The scrubbing surface of a pool cleaner's brush wears out and is replaced by the owner. It goes round a hard roller and must come off without tools.

- Roller: 133 mm long, 53.8 mm across at its ends and 1.3 mm more in the middle.
- Along the roller runs a dovetail channel. At half its length it is 6 mm wide at the mouth and 8.6 mm at its floor, which lies 22.8 mm from the axis; toward the ends it grows by 0.6 mm all round.
- Flanges of 30 mm radius close both ends.
- The pool floor lies 50.4 mm below the axis. The surface should just brush it, and must not lift the machine.
- Apart from the floor, a radius of 55 mm is free.
- 92 rpm in both directions, 0.2 N m.
- Tiles, liner and rough concrete; chlorinated water.
- No air may stay trapped beneath it.
- 120,000 a year.

It has to bend, grip and open like a collar, so I mould it in TPE, already round, with a 1.8 mm slit along its length. Both edges end in half a dovetail, 0.1 mm smaller than the channel at its narrowest, and button into it. Turning either way can't pull them out, and a hand can.

There are 28 straight fins with tips at 50.7 mm radius. They bend 0.3 mm on the floor at the ends and up to about 0.8 mm in the middle, where the roller is thicker, so they touch but carry little weight. At 0.2 N m the tips push with 0.2/0.0507 = 4 N. The fins stand about 21 mm high and taper from 1.7 mm at the root to 0.8 at the tip, measured at the mat's ends.

The mould parts at half the length, so fins and back carry 0.5° of draft both ways. In the middle a fin is therefore 1.2 mm thicker than at its ends. Four round eyes and four slots beside one fin let the air out.

The part in CadQuery (millimetres):

```python
"""Mat. Wraps round its roller; a bead on each edge buttons into the roller's channel. Fins and back are drafted from the middle."""

import math
import cadquery as cq

BRUSH_R = 50.7
ROLLER_L = 133
ROLLER_R = 27
FINS = 28
MAT_T = 2.5
FIN_T, MAT_DRAFT = (1.7, 0.8), 0.5  # at the root and at the tip, at a mat's ends
MAT_EYES, MAT_SLOTS = (28, 56, 72, 102), (20, 48, 82, 110)  # along a mat, on either side of one fin
CHANNEL = [(31, 3), (25.6, 3), (23.6, 4.3), (22.8, 4.3)]  # half the dovetail that takes a mat's two edges
MAT_SLIT = 1.8


def about_x(half):
    return [*half, *[(x, -y) for x, y in half[::-1]]]


def mat_openings():
    """Eyes and slots beside the fin on -x, which let the air out from under the mat."""
    off, near, far = (ROLLER_R + MAT_T) * math.sin(math.pi / FINS), 1.5 - ROLLER_R, -ROLLER_R - MAT_T - 1
    side = cq.Workplane("YZ", origin=(near, 0, 0))  # (y, z) drawn along x
    eyes = side.pushPoints([(off, z) for z in MAT_EYES]).circle(2.6 / 2).extrude(far - near)
    slots = (
        cq.Workplane("YZ", origin=(near, 0, 0))
        .pushPoints([(-off, z) for z in MAT_SLOTS])
        .rect(1.4, 6)
        .extrude(far - near)
    )
    return eyes.union(slots)


root, mid = ROLLER_R + MAT_T, ROLLER_L / 2
taper = mid * math.tan(math.radians(MAT_DRAFT))
bead = [(root - 1.5, CHANNEL[0][1] - 0.1), *[(x + 0.1, y - 0.1) for x, y in CHANNEL[1:]]]
fin = cq.Solid.makeLoft(
    [
        cq.Wire.makePolygon(
            [
                cq.Vector(x, y, z)
                for x, y in about_x([(root - 1.2, FIN_T[0] / 2 + more), (BRUSH_R - 0.01, FIN_T[1] / 2 + more)])
            ],
            close=True,
        )
        for z, more in ((0, 0), (mid, taper), (ROLLER_L, 0))
    ],
    True,
)
fins = cq.Workplane("XY").newObject(
    [fin.rotate(cq.Vector(0, 0, 0), cq.Vector(0, 0, 1), 360 * k / FINS) for k in range(FINS)]
)
seam = -180 / FINS

beads = (
    cq.Workplane("XY")
    .polyline(about_x(bead))
    .close()
    .extrude(ROLLER_L)
    .rotate((0, 0, 0), (0, 0, 1), seam)
)
slit = (
    cq.Workplane("XY")
    .box(root + 1, MAT_SLIT, ROLLER_L, centered=(False, True, False))
    .rotate((0, 0, 0), (0, 0, 1), seam)
)

mat = (
    cq.Workplane("XZ")
    .polyline(
        [
            (ROLLER_R, 0),
            (root - taper / 2, 0),
            (root + taper / 2, mid),
            (root - taper / 2, ROLLER_L),
            (ROLLER_R, ROLLER_L),
        ]
    )
    .close()
    .revolve(360, (0, 0, 0), (0, 1, 0))
    .union(fins)
    .union(beads)
    .cut(slit)
    .cut(mat_openings())
)

result = mat
```
